A small bearing is wanted for the swinging links of a prize crane. Two are fitted to each link, one in each of its side walls, and they also keep the link centred between two fixed plates.
- The link's walls are 1.5 mm steel with reamed 7.00 mm holes. Their outer faces are 15 mm apart.
- The fixed plates are 24 mm apart. Link and bearings together need 0.6 mm of end play between them.
- The pin is zinc-plated steel, 4.95 mm in diameter, and stands still.
- The links swing through 25° or 45°, up to some 550,000 times in five years.
- The worst load is about 100 N on one bearing, in a jam.
- Lint and dust; no oiling in service.
- 48,000 a year.

No oiling, a slow swing and 48,000 pieces a year suit a moulded acetal bush.

The wall alone would give only 1.5 mm of bearing length. But there are 4.5 mm free on each side of the link, and something has to fill them anyway. So the bush has a thick flange, 10 mm across and 4.2 mm high, which leaves 0.3 mm a side, or 0.6 mm in all. The bore runs through the flange too. At 100 N the pressure is 100 / (4.95 × 5.4) = 3.7 MPa, which is modest for acetal.

The spigot is 7.08 mm in diameter for a press fit in the 7.00 mm hole, with a 0.3 mm lead. The bore is 5.15 mm, so that the pin stays free after pressing. The flange sits between link and fixed plate, so the bush can't work its way out.

The part in build123d (millimetres):

```python
"""Pivot bush."""

from build123d import *

ARM_T = 12
FRAME_GAP = 24
LINK_T = 1.5  # the link's walls
END_PLAY = 0.6  # of link and bearings together, between the fixed plates
BUSH_D, BUSH_BORE, BUSH_FLANGE_D, BUSH_FLANGE_H = 7, 5.15, 10, (FRAME_GAP - END_PLAY - ARM_T) / 2 - LINK_T
PRESS = 0.08


def outline(*corners):
    """A polygon; a third number rounds that corner."""
    points = [c[:2] for c in corners]
    if sum(a[0] * b[1] - a[1] * b[0] for a, b in zip(points, points[1:] + points[:1])) < 0:
        points.reverse()
    with BuildSketch() as sketch:
        Polygon(*points, align=None)
        for x, y, radius in (c for c in corners if len(c) == 3):
            fillet(sketch.vertices().sort_by_distance((x, y, 0))[0], radius)
    return sketch.sketch


seat, bore = (BUSH_D + PRESS) / 2, BUSH_BORE / 2
with BuildPart() as bush:
    revolve(Plane.XZ * outline((bore, -LINK_T), (seat - 0.3, -LINK_T), (seat, 0.3 - LINK_T), (seat, 0), (BUSH_FLANGE_D / 2, 0), (BUSH_FLANGE_D / 2 - 0.1, BUSH_FLANGE_H), (bore + 0.3, BUSH_FLANGE_H), (bore, BUSH_FLANGE_H - 0.3)), Axis.Z)

result = bush.part
```
